- Front of the connector box at a robot's foot; all plugs from the cabinet go in here.
- Datum: the box's centre, seen from outside, x right, y up (mm).
- Box: 280 × 400 outside, with a post in each corner at x ±127, y ±187.
- Motor socket at 62, 35: body 34 × 110, four M4 screws at 32 × 130.
- Data socket at 62, −100: 23 mm barrel, four M4 screws at 28 × 28.
- Air bulkhead M16 at 10, −138.
- Behind, centred at −45, −10: a circuit board on six 4.2 mm press-in standoffs at x ±50, y 0 and ±75, under a sealed cover with M6 threads at 80 × 182.
- The lid must be earthed.
- Plugs get pulled hard, and hands reach round the edges.
- 400 a year.

It is a flat panel that carries everything, so the box can be opened with sockets and board still in place. I make it from 4 mm S235, laser-cut and painted: stiff against pulled plugs, and thick enough to tap. The M4 socket screws get more than five turns of thread, so they need no nuts inside.

The plate is 280 × 398 mm with 12 mm corners. Four M6 screws go into the corner posts, and four more reach through to hold the board's cover.

The motor socket has a 36 × 112 window, 1 mm clear all round. The data socket gets a 24 mm hole and the air bulkhead 16.5 mm. These are simply lasered. The standoff holes must fit and the threads must be true, so they are drilled in a jig. The six standoff holes go right through, and so do the standoffs' own bores: left open, they would let water in from the front to the board, behind its cover's seal. So after painting, the standoffs are pressed in with retaining compound, and their open front ends are filled with sealant.

An M6 thread low on the right, at 85, −150, takes the earth lead. Paint would insulate it, so before painting, all threads are plugged, as are the standoff holes to keep their fit, and a 16 mm circle round this one is masked on the inner face. The seats of the sockets and of the cover screws' heads stay bare too, so that sockets and cover are earthed through the lid. Both outer edges are broken 0.5 mm for the hands.

The model, in FreeCAD:

```python
"""Box lid."""

import FreeCAD as App
import Part
from FreeCAD import Vector

EDGE = 0.5
CLEAR = {3: 3.4, 4: 4.5, 5: 5.5, 6: 6.6, 8: 9, 10: 11, 12: 13.5, 16: 17.5, 20: 22, 24: 26}
BOX_W = 280
BOX_H = 400
LID = 4
BOARD_W = 110
BOARD_H = 160
BOARD_AT = (-45, -10)
CAN_H = 200
MOTOR_SOCKET_AT, DATA_SOCKET_AT, AIR_INLET_AT = (62, 35), (62, -100), (10, -138)


def corners(w, h, x=0, y=0):
    return [(x + i * w / 2, y + j * h / 2) for i, j in ((-1, -1), (1, -1), (1, 1), (-1, 1))]


def pad(points, height, radius, z=0):
    """A block on four corners, its upright edges rounded."""
    (x0, y0), (x1, y1) = points[0], points[2]
    block = Part.makeBox(x1 - x0, y1 - y0, height, Vector(x0, y0, z))
    return block.makeFillet(radius, [e for e in block.Edges if e.BoundBox.ZLength > height / 2])


LID_SCREWS = corners(BOX_W - 26, BOX_H - 26)
BOARD_HOLES = [(i * (BOARD_W / 2 - 5), j * (BOARD_H / 2 - 5)) for i in (-1, 1) for j in (-1, 0, 1)]
BOARD_POSTS = [(BOARD_AT[0] + x, BOARD_AT[1] + y) for x, y in BOARD_HOLES]  # standoffs go in with retaining compound, their front ends filled with sealant
SOCKET_SCREWS = [*corners(32, 130, *MOTOR_SOCKET_AT), *corners(28, 28, *DATA_SOCKET_AT)]
CAN_SCREWS = corners(80, CAN_H - 18)
LID_EARTH = (85, -150)
LID_CUTS = [
    (SOCKET_SCREWS, 4),  # socket screws
    (BOARD_POSTS, 4.2),  # standoffs
    ([LID_EARTH], 6),  # earth screw
]
LID_CAN_SCREWS = [(BOARD_AT[0] + x, BOARD_AT[1] + y) for x, y in CAN_SCREWS]
points = corners(BOX_W, BOX_H - 2)
thickness = LID
radius = 12
holes = [(LID_SCREWS + LID_CAN_SCREWS, CLEAR[6]), ([DATA_SOCKET_AT], 24), ([AIR_INLET_AT], 16.5)]
windows = [corners(36, 112, *MOTOR_SOCKET_AT)]

part = pad(points, thickness, radius)

# upper edge and lower edge
part = part.makeChamfer(EDGE, [e for e in part.Edges if e.BoundBox.ZLength < thickness / 2])

tools = []
for spots, d in holes + LID_CUTS:
    for x, y in spots:
        tools.append(Part.makeCylinder(d / 2, thickness + 2, Vector(x, y, -1)))
for window in windows:
    tools.append(pad(window, thickness + 2, 3, -1))

result = part.cut(tools)
Part.show(result)
```
